This is the middle frame of a folding quadcopter that weighs 249 g and must stay under 250; 50,000 are needed a year. Measured in mm from the nose's centre at ground level (x sideways, y aft, z up), it joins a top shell at z = 31 and a belly cover at z = 20.6. Front arms turn on 9 mm washers that it carries at x = ±29.2, y = 50.5, z = 31.4; rear arms, bored 4.14, turn under it at x = ±27.5, y = 120, their tops at z = 20.5, each pushing a sprung ball up, 4.2 from its axis, on a 0.7 steel plate, with 14 N at the arm's stops and 21 N between them. A battery 34.1 wide slides in from the tail, its underside at z = 25.9 and its nose stopping at y = 57.4; two lugs on the nose reach 5 further, at z = 41.2 to 43.7, or at 27.7 to 30.2 if it is upside down. A circuit board hangs at z = 20 from x = ±13.3, y = 54 and 127.5, and a camera mount stands over the nose's floor on four soft 2.6 necks at x = ±11, y = 15 and 27. Each rear rotor lifts 1.1 N, 77 from its hinge. The frame also stops the front arms when they have opened by 125 degrees, holds a grille and two 12 x 7 light boards in the nose, and has a camera guard snapped over catches at x = ±22.4, y = 42.6.

One moulding has to hold both pairs of hinges in line, so I make it a single PC-ABS piece: a head floor and a lower deck, both 1.1 mm thick, inside a rim of side walls. It draws vertically, with 0.8 to 1 degree of draft on its walls. Behind the head the mould's halves part at z = 26.5 on the waist's outer faces, which narrow from there both upward and downward. Under the head, from y = 40.5 to 75, the lower half forms these faces right up to the head floor, and narrowing upward would make an undercut of 0.03 mm; so there they go on widening upward by 0.8 degree, as they do below z = 26.5. The cheeks beside the grille stop the open front arms with their aft ends. Ends that lay flat on the arm's drafted side would overhang by 0.055 mm between z = 31 and 35, where the mould's upper half forms them. So they lean back from the arm by 0.8 degree as they rise, and meet it at its lower edge, z = 32.2.

The rear arms hang from ears beside the waist. Each rotor bends its ear with 1.1 N x 77 mm = 85 N·mm, so the side walls grow to about 2 mm there. The rear pins are moulded on, 4 mm thick at the tip, and take a long screw as a steel core. A spoked ring of 4.2 mm mean radius stands right behind the ball's track and backs the steel plate.

The battery rides on two narrow rails. A cross wall 0.5 mm ahead of its nose catches it in a crash. Three windows of 18 x 17 mm in the deck under it save about 1.1 g, which matters with 1 g in hand. Posts under the deck carry the circuit board, and four 2.6 mm holes in the head floor take the camera mount's necks.

CAD program (CadQuery, mm):

```python
"""Hull."""

import math
import cadquery as cq

WALL = 1.1
THIN = 1.0
DRAFT = 1.0
SLIGHT = 0.8
GAP = 0.1
COVE = 0.5  # the radius between walls
PILOT, LONG_PILOT, CLEAR, HEAD_ROOM, BOSS, TUBE = 1.4, 1.5, 1.9, 3.5, 3.7, 5.5
SEAM = 31
HEAD_FLOOR = 29
LIP = 26.7
EAR_TOP = 26.5
DECK = 25.8
BELLY_SEAM = 20.6
WAIST, CHEST, TAIL = 21.4, 40.5, 134.5
NOSE = [(0, 1.4, 110), (15.6, 2.2, 12), (34.1, 22.6, 26), (34.9, 60, 7)]
STERN = [(WAIST, 128, 14), (19.6, TAIL, 2)]
WING_END = 74.8
CHEEK = [(17, SEAM, 0), (24.6, 32.1, 0), (29.4, 35, 0)]
LIP_HALF, LIP_SLOPE = 12.1, 2.4
ROOT_R = 6.5
ROOT_H = 6.8
PIN = 4
SWING = 125
NECK_OUT = 6.2
NECK_IN = -2.4
DETENT_R = 4.2
PLATE_T = 0.7
PLATE_PEG = 1.8
PEG_R = 4.3
RING_SEAT = 9
RING_GAP = 0.8
FRONT_HINGE = (29.2, 50.5, 32.2)
REAR_HINGE = (27.5, 120, 13.7)
UPPER_EAR = [(-11, -13.5, 0), (5.7, -5.2, 6), (5.5, 9.6, 1.8), (2, 11.4, 2), (-11, 11.4, 0)]
ISOLATORS = [(11, 15), (11, 27)]
ISOLATOR_NECK = 2.6
GUARD_HALF = 23.3
GUARD_WALL = 1.3
CATCH_Y = 42.6
CATCH_OUT = 1
CATCH_HOLD = 55
BARB_TOP = 27.3
PACK_FRONT = 57.4
PACK_Z = 35.7
PACK_HALF = 17.05
PACK_HIGH = 9.8
PACK_DRAFT = 0.5
FLANGE_Y = TAIL + GAP
KEY_LUG = (10.5, 5.5, 8)
MAIN_Z = 20
MAIN_HOLES = [(13.3, 54), (13.3, 127.5)]
LIGHT_AT, LIGHT_TURN, LIGHT_BOARD = (20.3, 16.8), 48, (12, 7)
NOSE_SCREW, NOSE_SEAT, TAIL_SCREW, CHEST_SCREW, WIRE_HOLE = (27.5, 29), 32.1, (19, 126), (6.5, 45.5), (14.8, 47)
DECK_WINDOWS, DECK_WINDOW, THICK_SIDES = (60, 80, 100), (9, 17), (81.5, TAIL_SCREW[1] - 1.4)


def tan(degrees):
    return math.tan(math.radians(degrees))


def polar(r, degrees):
    return r * math.cos(math.radians(degrees)), r * math.sin(math.radians(degrees))


def whole(half):
    """A symmetric list of corners from its half."""
    return half + [(-x, y, r) for x, y, r in reversed(half) if x]


def rect(x0, x1, y0, y1, r=0):
    return [(x0, y0, r), (x1, y0, r), (x1, y1, r), (x0, y1, r)]


def both(feature):
    """A feature and its twin on the other side."""
    return feature.mirror("YZ", union=True)


def outline(corners, inset=0.0, z=0.0):
    """Lines and arcs through corners (x, y, radius), set in by inset."""
    spots = [cq.Vector(x, y, z) for x, y, _ in corners]
    hand = math.copysign(1, sum(a.cross(b).z for a, b in zip(spots, spots[1:] + spots[:1])))
    bends = []
    for before, here, after, (_, _, r) in zip(spots[-1:] + spots, spots, spots[1:] + spots[:1], corners):
        a, b = (here - before).normalized(), (after - here).normalized()
        turn = math.atan2(a.cross(b).z, a.dot(b))
        if abs(turn) < 1e-9:
            continue
        left = cq.Vector(-a.y - b.y, a.x + b.x, 0).normalized()
        corner = here + left * (hand * inset / math.cos(turn / 2))
        r = r and max(r - inset * math.copysign(1, hand * turn), 0.2)
        reach = r * abs(math.tan(turn / 2))
        bends.append((corner - a * reach, corner + left * math.copysign(r / math.cos(turn / 2) - r, turn), corner + b * reach, r))
    edges = []
    for (start, middle, end, r), following in zip(bends, bends[1:] + bends[:1]):
        if r:
            edges.append(cq.Edge.makeThreePointArc(start, middle, end))
        edges.append(cq.Edge.makeLine(end, following[0]))
    return cq.Wire.assembleEdges(edges)


def prism(corners, z0, z1, inset=0.0, draft=DRAFT, on="XY"):
    """An extrusion that narrows from z0 to z1 by its draft; a negative draft widens it."""
    base = outline(corners, inset, z0)
    if draft:
        solid = cq.Solid.makeLoft([base, outline(corners, inset + abs(z1 - z0) * tan(draft), z1)], True)
    else:
        solid = cq.Solid.extrudeLinear(base, [], cq.Vector(0, 0, z1 - z0))
    return cq.Workplane(obj=solid.moved(cq.Location(cq.Plane.named(on))))


def along_y(corners, y0, y1):
    """Corners are (x, z, radius)."""
    return prism(corners, -y0, -y1, draft=0, on="XZ")


def along_x(corners, x0, x1):
    """Corners are (y, z, radius)."""
    return prism(corners, x0, x1, draft=0, on="YZ")


def block(x0, x1, y0, y1, z0, z1):
    return cq.Workplane("XY", origin=(x0, y0, z0)).box(x1 - x0, y1 - y0, z1 - z0, centered=False)


def peg(at, d, z0, z1, draft=0.0):
    """A round bar of diameter d at its start, which narrows by its draft; a negative draft widens it."""
    start, way, length = cq.Vector(at[0], at[1], z0), cq.Vector(0, 0, math.copysign(1, z1 - z0)), abs(z1 - z0)
    if draft:
        return cq.Workplane(obj=cq.Solid.makeCone(d / 2, d / 2 - length * tan(draft), length, start, way))
    return cq.Workplane(obj=cq.Solid.makeCylinder(d / 2, length, start, way))


def rim_at(body, z):
    """The edges that lie level at z."""
    return body.edges().filter(lambda edge: all(abs(edge.positionAt(t).z - z) < 0.01 for t in (0, 0.5, 1)))


def coved(corners, inset):
    """The corners, round enough to keep a radius so far inside."""
    return [(x, y, max(r, inset + COVE + 0.2)) for x, y, r in corners]


def hollow(corners, floor, mouth, inset, draft=SLIGHT, r=COVE):
    """The room inside walls so thick: it widens from its floor to its mouth, and its corners are round."""
    room = prism(coved(corners, inset), floor, mouth, inset, -draft)
    return rim_at(room, floor).fillet(r)


def pilot_hole(at, mouth, depth, d=PILOT):
    """The hole for a thread-forming screw, with its lead-in; depth is signed along z."""
    way = math.copysign(1, depth)
    return peg(at, d, mouth, mouth + depth, SLIGHT).union(peg(at, d + 0.5, mouth, mouth + way * 0.3, 45))


def screw_way(at, outside, seat):
    """A counterbore from the outside to the head's seat, and the clearance hole on from there."""
    return peg(at, HEAD_ROOM, seat, outside, -SLIGHT).union(peg(at, CLEAR, seat, seat + math.copysign(WALL + 0.1, seat - outside)))


def at_rear_hinge(feature):
    """A feature drawn for a left arm's hinge, arm along +y, at the rear hinges on both sides."""
    return both(feature.mirror("XZ").translate(REAR_HINGE))


def swing_room(floor, mouth):
    """The notch that an arm swings in. Its two ends are the stops: they meet the arm at its lower edge, z = 0, and lean away toward the notch's mouth."""
    def opened(x, y):
        c, s = polar(1, -SWING)
        return x * c - y * s, x * s + y * c, 0
    stop, inset = NECK_OUT + 0.03, -floor * tan(SLIGHT)
    corners = [(NECK_IN - 0.03, 30, 0), (NECK_IN - 0.03, 0, 0), opened(0, 0.1), opened(stop, 0.1), opened(stop, 30), (30, 30, 0)]
    return prism(corners, floor, mouth, inset, -SLIGHT).union(peg((0, 0), 2 * (ROOT_R + 0.3 - inset), floor, mouth, -SLIGHT))


PLATE_Z, PEG_ANGLE = ROOT_H + GAP, -SWING / 2


def hinge_pin(top, cored):
    """The pin that an arm turns on, with its screw as a steel core; the spoked ring that backs the detent plate, and the peg that clocks it."""
    back, at = PLATE_Z + PLATE_T, polar(PEG_R, PEG_ANGLE)
    pin = peg((0, 0), PIN, -RING_GAP, top, -SLIGHT).faces("<Z").edges().chamfer(0.3)
    pin = pin.cut(pilot_hole((0, 0), -RING_GAP, cored, LONG_PILOT))
    backing = peg((0, 0), 2 * DETENT_R + THIN, back, top, -SLIGHT).cut(peg((0, 0), 2 * DETENT_R - THIN, back, top, SLIGHT))
    spoke = prism(rect(PIN / 2 - 0.4, DETENT_R, -0.6, 0.6), back, top, 0, -SLIGHT)
    spokes = [spoke.rotate((0, 0, 0), (0, 0, 1), 180 - SWING + a) for a in (0, 90, 180, 240)]
    return [pin, backing, *spokes, peg(at, PLATE_PEG, PLATE_Z + 0.05, top, -SLIGHT)]


HEAD_PLAN = whole(NOSE + [(WAIST - 0.8, WING_END + 0.9, 0)])
WAIST_PLAN = whole([(WAIST, CHEST, 1.5)] + STERN)


def pack_side(y):
    """How far the battery's taper sets its faces in at y."""
    return (FLANGE_Y - y) * tan(PACK_DRAFT)


LIP_PROFILE = whole([(LIP_HALF, LIP, 0), (LIP_HALF + LIP_SLOPE, HEAD_FLOOR, 0), (40, HEAD_FLOOR, 0), (40, 45, 0)])

floor = HEAD_FLOOR + WALL
ear = [(REAR_HINGE[0] + x, REAR_HINGE[1] + y, r) for x, y, r in UPPER_EAR]


def beside_ear(edge):
    """Whether an edge lies on the waist's side, along an ear."""
    spot = edge.positionAt(0.5)
    return abs(spot.x) < WAIST + GAP and ear[0][1] < spot.y < ear[-1][1]


# Head floor with the lip over the camera, waist, and the rear hinges' upper ears; floor and ears run into the waist with a radius
hull = prism(HEAD_PLAN, SEAM, LIP - 1).intersect(along_y(LIP_PROFILE, -1, 90))
hull = hull.cut(hollow(HEAD_PLAN, HEAD_FLOOR, LIP - 1, WALL + 0.1, DRAFT).intersect(block(-20, 20, 0, 20, 20, 30)))
hull = hull.cut(block(-20, 20, 15, 90, 20, HEAD_FLOOR))
# Under the head the mould's lower half forms the waist up to the floor, so there it widens upward; it is cut off behind the head once it has its radius
hull = hull.union(prism(WAIST_PLAN, EAR_TOP, SEAM, -0.05, -SLIGHT))
hull = (
    rim_at(hull, HEAD_FLOOR)
    .filter(lambda edge: edge.positionAt(0.5).y > CHEST - 1 and all(abs(edge.positionAt(t).x) < WAIST + GAP for t in (0, 1)))
    .fillet(COVE)
)
hull = hull.cut(block(-30, 30, 70, 140, LIP - 0.5, SEAM).cut(prism(HEAD_PLAN, SEAM, LIP - 1)))
waist = prism(WAIST_PLAN, EAR_TOP, SEAM, -0.05, SLIGHT).add(prism(WAIST_PLAN, EAR_TOP, BELLY_SEAM, -0.05, SLIGHT))
hull = hull.union(waist)
ears = both(prism(ear, EAR_TOP - 0.9, BELLY_SEAM, 0, SLIGHT)).add(both(prism(ear, EAR_TOP - 0.9, EAR_TOP, 0, 45)))
hull = hull.union(ears)
ends = hull.edges().filter(lambda edge: beside_ear(edge) and BELLY_SEAM + GAP < edge.positionAt(0.5).z < EAR_TOP - GAP)
hull = ends.add(rim_at(hull, EAR_TOP).filter(beside_ear)).fillet(COVE)
hull = hull.cut(hollow(HEAD_PLAN, floor, SEAM + 1, WALL, DRAFT, COVE - 0.2))
hull = hull.cut(hollow(WAIST_PLAN, DECK, SEAM + 1, WALL).cut(block(-WAIST, WAIST, *THICK_SIDES, DECK - 1, SEAM + 2)))
# The side walls are thicker where the rear hinges bend them
hull = hull.cut(hollow(rect(-WAIST, WAIST, THICK_SIDES[0] - 5, THICK_SIDES[1] + 5), DECK, SEAM + 1, WALL + 0.95))
pocket = prism(ear, EAR_TOP - WALL, BELLY_SEAM - 1, WALL + 0.15, -SLIGHT).cut(block(0, WAIST, 0, 200, DECK - WALL, SEAM))
hull = hull.cut(hollow(WAIST_PLAN, DECK - WALL, BELLY_SEAM - 1, WALL)).cut(both(rim_at(pocket, EAR_TOP - WALL).fillet(COVE)))
hull = hull.cut(block(-PACK_HALF - 0.3, PACK_HALF + 0.3, TAIL - 3, TAIL + 1, DECK, SEAM + 1))

# Cheeks between grille and front arms; their ends stop the open arms
band = prism(HEAD_PLAN, SEAM, 36).cut(prism(HEAD_PLAN, SEAM, 36, WALL, -SLIGHT))
profile = CHEEK[:-1] + [(CHEEK[-1][0], CHEEK[-1][1] - 0.05, 0), (40, CHEEK[-1][1] - 0.05, 0), (40, SEAM, 0)]
cheek = band.intersect(along_y(profile, 0, FRONT_HINGE[1] - 5)).cut(swing_room(-3, 8).translate(FRONT_HINGE))
hull = hull.union(both(cheek))

# Hinge seats and screw bosses
for at, d, seat in ((FRONT_HINGE, RING_SEAT, FRONT_HINGE[2] - RING_GAP), (NOSE_SCREW, TUBE + 0.3, NOSE_SEAT)):
    hull = hull.union(both(peg(at, d, floor, seat, DRAFT)))
    hull = hull.cut(both(screw_way(at, HEAD_FLOOR - 1, seat - THIN)))
hull = hull.union(both(peg(TAIL_SCREW, BOSS, DECK, SEAM, SLIGHT)))
hull = hull.cut(both(peg(TAIL_SCREW, CLEAR, DECK - WALL, SEAM, -SLIGHT)))
for feature in hinge_pin(EAR_TOP - WALL / 2 - REAR_HINGE[2], 12.3):
    hull = hull.union(at_rear_hinge(feature))
for at, foot in [(CHEST_SCREW, BELLY_SEAM - 2)] + [(hole, MAIN_Z) for hole in MAIN_HOLES]:
    hull = hull.union(both(peg(at, BOSS, foot, DECK - WALL / 2, -SLIGHT).cut(pilot_hole(at, foot, DECK - WALL - foot))))

# Battery rails, ribs that centre the pack before its plug meets, and a wall that takes it in a crash and stops its lugs if it is upside down
rail = [(y, PACK_Z - PACK_HIGH + pack_side(y) - 0.05, 0) for y in (PACK_FRONT + 1, 120)] + [(120, DECK - 0.3, 0), (PACK_FRONT + 1, DECK - 0.3, 0)]
hull = hull.union(both(along_x(rail, 10, 10 + THIN)))
hull = hull.union(prism(rect(-KEY_LUG[0] - 2.5, KEY_LUG[0] + 2.5, PACK_FRONT - 0.5 - WALL, PACK_FRONT - 0.5), DECK, SEAM, 0, SLIGHT))
wall_foot = cq.selectors.BoxSelector(
    (-KEY_LUG[0] - 3, PACK_FRONT - 1 - WALL, DECK - 0.05),
    (KEY_LUG[0] + 3, PACK_FRONT, DECK + 0.05),
)
hull = hull.edges(wall_foot).fillet(COVE - 0.2)
for y in (66, 88, 110):
    hull = hull.union(both(prism(rect(PACK_HALF - pack_side(y) + GAP, WAIST - WALL / 2, y, y + WALL), DECK, SEAM, 0, SLIGHT)))

# Tabs that locate top shell and belly
for y in (82, 104):
    tab = rect(WAIST - WALL - 1.3, WAIST - WALL - 0.15, y, y + 4)
    hull = hull.union(both(prism(tab, DECK, SEAM + 1.5, 0, SLIGHT)))
    hull = hull.union(both(prism(tab, DECK - WALL, BELLY_SEAM - 1.5, 0, SLIGHT)))
    web = rect(WAIST - WALL - 0.6, WAIST - WALL / 2, y + 0.3, y + 3.7)
    hull = hull.union(both(prism(web, DECK, SEAM, 0, SLIGHT)))
    hull = hull.union(both(prism(web, DECK - WALL, BELLY_SEAM, 0, SLIGHT)))

# Pegs behind the grille, and slotted posts for the light boards
for at in ((6, 5.15), (27.5, 21.3)):
    hull = hull.union(both(peg(at, 1.8, floor, floor + 4, SLIGHT)))
post = prism(rect(LIGHT_BOARD[0] / 2 - 0.8, LIGHT_BOARD[0] / 2 + 1.1, -1.55, 1.55), floor, floor + 3)
post = post.cut(block(0, LIGHT_BOARD[0] / 2 + GAP, -0.55, 0.55, floor, 40))
for end in (0, 180):
    hull = hull.union(both(post.rotate((0, 0, 0), (0, 0, 1), LIGHT_TURN + end).translate((*LIGHT_AT, 0))))

# Openings for gimbal and leads, and windows under the pack that save weight
for y in DECK_WINDOWS:
    hull = hull.cut(prism(rect(-DECK_WINDOW[0], DECK_WINDOW[0], y, y + DECK_WINDOW[1], 2), DECK - WALL - GAP, DECK + GAP))
hull = hull.cut(prism(rect(-12, 12, 31, CHEST - 0.6, 2), HEAD_FLOOR - 1, floor + 1))
# Isolator holes, with a lead-in on the side that the heads come from
for at in ISOLATORS:
    hull = hull.cut(both(peg(at, ISOLATOR_NECK, floor, floor - 2)))
    hull = hull.cut(both(peg(at, ISOLATOR_NECK + 0.6, floor, floor - 0.4, 45)))
hull = hull.cut(both(prism(rect(WIRE_HOLE[0] - 4.6, WIRE_HOLE[0] + 4.6, WIRE_HOLE[1] - 4.4, WIRE_HOLE[1] + 4.4, 2), DECK - WALL - 0.1, DECK + 0.1)))

# The guard's catches, and the rails that keep it off the gimbal
tip, root = WAIST + CATCH_OUT, WAIST - 0.5
catch = [(root, CATCH_Y - 1.7, 0), (tip, CATCH_Y - 0.5, 0), (tip, CATCH_Y, 0), (root, CATCH_Y + (tip - root) / tan(CATCH_HOLD), 0)]
hull = hull.union(both(prism(catch, HEAD_FLOOR, BELLY_SEAM, 0, SLIGHT)))
side = GUARD_HALF - GUARD_WALL - GAP
guard_rail = [(side - WALL, 14, 0), (side - 0.6, 14, 0), (side, 16, 0), (side, 28, 0), (side - WALL, 28, 0)]
hull = hull.union(both(prism(guard_rail, HEAD_FLOOR, BARB_TOP + 0.3, 0, SLIGHT)))

result = hull
```
